This part holds one geared rotor drive in a toy quadcopter's arm. Datum: the rotor axis, at the plane where the part rests on the lower shell.

Ledges support it and centre it in a 25.6 mm circle, over the 240° away from the body, round a 23.7 mm opening. Inboard, a 1.5 mm dowel stands at 21.9 mm, and screws pass at 19.7 mm, 5.2 mm to each side. The upper shell's bosses press down 1.0 mm above the datum.

The 3 mm rotor shaft runs in two 3 × 6 × 2 mm ball bearings, with outer faces at 0 and 18.3 mm. The roof's hole for this is 7.55 mm. The motor, 8.5 × 20 mm, hangs shaft down 13.4 mm inboard, its face at 0.8 mm, with two 0.7 mm leads down its inboard side. It goes in from above with its 5.4 mm pinion already on. The wheel on the rotor shaft turns 0.3 mm below the datum. The roof there is 10 mm up, round a tower that takes the can.

Loads: 1.4 mN m from the motor, and 80 N down on the upper bearing in a fall. 0 to 40 °C, sometimes damp. 240,000 yearly.

Gears of this size need true centres, so one moulding holds both the bearings and the motor. Nylon PA6 is tough enough for falls and springy enough to grip.

The bearings sit at the two ends of a 7.3 mm tube, as far apart as the height allows. Ribs in the seats crush as the bearings are pushed in, which takes up tolerance. The fall's 80 N runs down the tube, out through five gussets 7.5 mm high, and into a stiffened ring on the ledges. The deck is 1 mm thick, to be clamped between the shells, and slotted for the dowel.

The motor's socket is 8.8 mm high, under the 10 mm roof. Damp nylon swells and would loosen a closed ring, so the socket is slit on its inboard side. Ribs on the two jaws lean 0.2 mm in and press the can against three fixed ribs, which set the centre distance. A small fork beside the slit guides the leads.

The model, in CadQuery:

```python
"""Motor carrier. Spoked deck with the rotor's tube and the motor's socket, so that one piece sets the gears' centres"""

import math
import cadquery as cq

DRAFT = 1.0
CLEAR = 2.1
MODULE = 0.4
PINION_TEETH = 11
GEAR_TEETH = 56
MOTOR_X = -MODULE * (PINION_TEETH + GEAR_TEETH) / 2
MOTOR_D = 8.5
BEARING_D = 6
BEARING_W = 2
DECK = 1.0
DECK_R = 12.7
TUBE_H = 18.3
TUBE_D = 7.3
SOCKET_H = 8.8
MOTOR_SEAT = 0.8
LEAD_IN = 0.4
SEAT_PLAY, CRUSH, CRUSH_R = 0.06, 0.09, 0.5  # a seat is so much wider than what it takes, and its ribs so much tighter
SLIT_W, JAW_RIB_AT, JAW_LEAN = 1, 120, 0.2  # the motor's socket is slit into two jaws, which still grip when the nylon is damp and warm
EARS = [(-19.7, 5.2), (-19.7, -5.2)]  # the two screws that close a pod and hold its carrier
RING_TOP = 2.2
GUSSET_H = 7.5
SPOKES = 6
LEDGE_SPREAD = 120
CARRIER_PLAY, DOWEL_X, DOWEL_D = 0.1, -21.9, 1.5  # the ledges centre the carrier's ring, and a dowel clocks it
LEAD_SLOT = 1.5


def tan(degrees):
    return math.tan(math.radians(degrees))


def post(d, root, tip, taper=DRAFT):
    """A drafted boss or core pin along z, d across at its tip."""
    height = abs(tip - root)
    cone = cq.Solid.makeCone(d / 2 + height * tan(taper), d / 2, height, cq.Vector(0, 0, root), cq.Vector(0, 0, tip - root))
    return cq.Workplane(obj=cone)


def rib(length, width, root, tip, taper=DRAFT):
    """A drafted rib or pocket along z, with the sizes of its tip."""
    height = abs(tip - root)
    spread = 2 * height * tan(taper)
    plane = cq.Plane(origin=(0, 0, root), xDir=(1, 0, 0), normal=(0, 0, tip - root))
    return cq.Workplane(plane).rect(length + spread, width + spread).extrude(height, taper=taper)


def ribbed_seat(d, depth, lean=0.0):
    """A bore up along z for a part of diameter d, with six ribs that crush as it is pressed in. With lean, two of them stand so much further in at the mouth."""
    rib_circle = (d - CRUSH) / 2 + CRUSH_R
    seat = (
        cq.Workplane("XY")
        .circle((d + SEAT_PLAY) / 2)
        .extrude(depth)
        .cut(cq.Workplane("XY").polarArray(rib_circle, 0, 360, 6).circle(CRUSH_R).extrude(depth))
    )
    if lean:
        cone = cq.Solid.makeCone(CRUSH_R, CRUSH_R + lean, depth)
        for angle in (-JAW_RIB_AT, JAW_RIB_AT):
            at = cq.Vector(rib_circle * math.cos(math.radians(angle)), rib_circle * math.sin(math.radians(angle)), 0)
            seat = seat.cut(cq.Workplane(obj=cone.translate(at)))
    return seat


# takes a landing on the hub down to the ledges
slope = cq.Plane(
    origin=(DECK_R - 0.9, 0, RING_TOP),
    xDir=(0, 1, 0),
    normal=(GUSSET_H - RING_TOP, 0, DECK_R - 0.9 - TUBE_D / 2),
)
gusset = (
    rib(DECK_R - 3.6, 0.8, 0, GUSSET_H, taper=0.6)
    .translate((DECK_R / 2 + 1.3, 0, 0))
    .cut(cq.Workplane(slope).box(40, 40, 20, centered=(True, True, False)))
)

carrier = (
    cq.Workplane("XY")
    .circle(DECK_R)
    .circle(DECK_R - 1.2)
    .extrude(DECK)
    .union(cq.Workplane("XY").polarArray(DECK_R / 2 + 1, 0, 360, SPOKES).rect(DECK_R - 3, 1.8).extrude(DECK))
    .union(
        cq.Workplane("XY")
        .polyline([
            (MOTOR_X + 3, 6.4),
            (EARS[0][0], EARS[0][1] + 1.6),
            (DOWEL_X - 2.2, 1.2),
            (DOWEL_X - 2.2, -1.2),
            (EARS[1][0], EARS[1][1] - 1.6),
            (MOTOR_X + 3, -6.4),
        ])
        .close()
        .extrude(DECK)
    )
    .union(cq.Workplane("XY").pushPoints(EARS).circle(2.3).extrude(DECK))
    .cut(cq.Workplane("XY").pushPoints(EARS).circle(CLEAR / 2).extrude(DECK))
    .cut(cq.Workplane("XY").center(DOWEL_X, 0).slot2D(DOWEL_D + 0.7, DOWEL_D + 2 * CARRIER_PLAY).extrude(DECK))
    .union(cq.Workplane("XY").circle(DECK_R).circle(DECK_R - 0.9).extrude(RING_TOP))
    .union(post(TUBE_D, 0, TUBE_H, 0.8))
)
for angle in range(-LEDGE_SPREAD, LEDGE_SPREAD + 1, 360 // SPOKES):
    carrier = carrier.union(gusset.rotate((0, 0, 0), (0, 0, 1), angle))
for side in (-1, 1):  # a fork that holds the leads down the can's side
    prong = rib(2.4, 0.8, 0, SOCKET_H - 0.3, taper=0.6)
    carrier = carrier.union(prong.translate((MOTOR_X - MOTOR_D / 2 - 1.5, side * (LEAD_SLOT + 0.9) / 2, 0)))
carrier = carrier.union(rib(6.5, 0.9, 0, SOCKET_H - 0.5).translate((MOTOR_X / 2 + 0.5, 0, 0)))
carrier = carrier.union(post(MOTOR_D + 1.7, 0, SOCKET_H).translate((MOTOR_X, 0, 0)))

# seat for an 8.5 can
carrier = carrier.cut(ribbed_seat(MOTOR_D, SOCKET_H - MOTOR_SEAT, JAW_LEAN).translate((MOTOR_X, 0, MOTOR_SEAT)))
# the jaws press the can against the three ribs that set the gears' centres
slit = rib(3, SLIT_W, SOCKET_H, MOTOR_SEAT, taper=0.6).faces("<Z").edges().fillet(0.4)
carrier = (
    carrier.cut(slit.translate((MOTOR_X - MOTOR_D / 2, 0, 0)))
    .cut(post(MOTOR_D - 0.5, SOCKET_H, SOCKET_H - 1.2, 20).translate((MOTOR_X, 0, 0)))
    .cut(post(6, MOTOR_SEAT, 0).translate((MOTOR_X, 0, 0)))
    .cut(post(4.9, TUBE_H - BEARING_W, BEARING_W, 0.6))
)
for z in (0, TUBE_H - BEARING_W):  # seats for MR63 bearings
    carrier = carrier.cut(ribbed_seat(BEARING_D, BEARING_W).translate((0, 0, z)))
carrier = carrier.cut(post(BEARING_D - 0.15, 0, LEAD_IN, 25)).cut(post(BEARING_D - 0.15, TUBE_H, TUBE_H - LEAD_IN, 25))

result = carrier
```
